An electric actuator raises the toolbar of a field robot, and this post anchors its upper end to the frame. It stands on a 60 × 60 mm cross member; take the middle of that member's top face as datum. The actuator's eye sits 105 mm above the datum and 45 mm in front of it, between two lugs with feet 36 mm high and 30 mm across their outer faces, which reach back 15 mm from the eye to the post. The actuator pulls forwards and down, about 52° below level and swinging less than 6° either way, with 4 kN at its peak. The bay is closed but dusty. Fifty are needed a year.

The eye's position fixes the post's front face 30 mm ahead of the datum, so a section 60 mm deep stands centrally on the member, with its front and rear walls over the member's own walls. I use 40 × 60 × 2 mm box section in S355, sawn square and welded. Its 40 mm width leaves 5 mm beside each lug for the weld, most of it on the rounded corner.

At 4 kN the level part of the pull, 2.4 kN, acts 105 mm up, and the downward part, 3.2 kN, acts 45 mm forward. Together they bend the foot with about 400 Nm. On 6.1 cm³ that is 65 MPa, and the direct load adds 8, so the 2 mm wall is ample.

The post is 131 mm long. That puts its top 8 mm above the lugs' feet and leaves room for the upper weld. Two square cuts are the only work on it.

CAD program (CadQuery, mm):

```python
"""Actuator post, drawn lying down: the datum is the origin, +x is up and +z is forwards.
FRAME_Z, FLOOR_Z and ACTUATOR_Z are heights above the ground; the datum lies at FLOOR_Z."""

import cadquery as cq

FRAME_Z = 910
RAIL = (40, 60, 2)
FLOOR_Z = FRAME_Z + RAIL[1]
LUG_W = 36
ACTUATOR_Z = 1075


def box_section(size, length):
    """A length of stock along x."""
    width, height, wall = size
    outer = (
        cq.Workplane("YZ")
        .rect(width, height)
        .extrude(length)
        .edges("|X")
        .fillet(2 * wall)
    )
    bore = (
        cq.Workplane("YZ")
        .rect(width - 2 * wall, height - 2 * wall)
        .extrude(length)
        .edges("|X")
        .fillet(wall)
    )
    return outer.cut(bore)


post = box_section(RAIL, ACTUATOR_Z + LUG_W / 2 + 8 - FLOOR_Z)

result = post
```
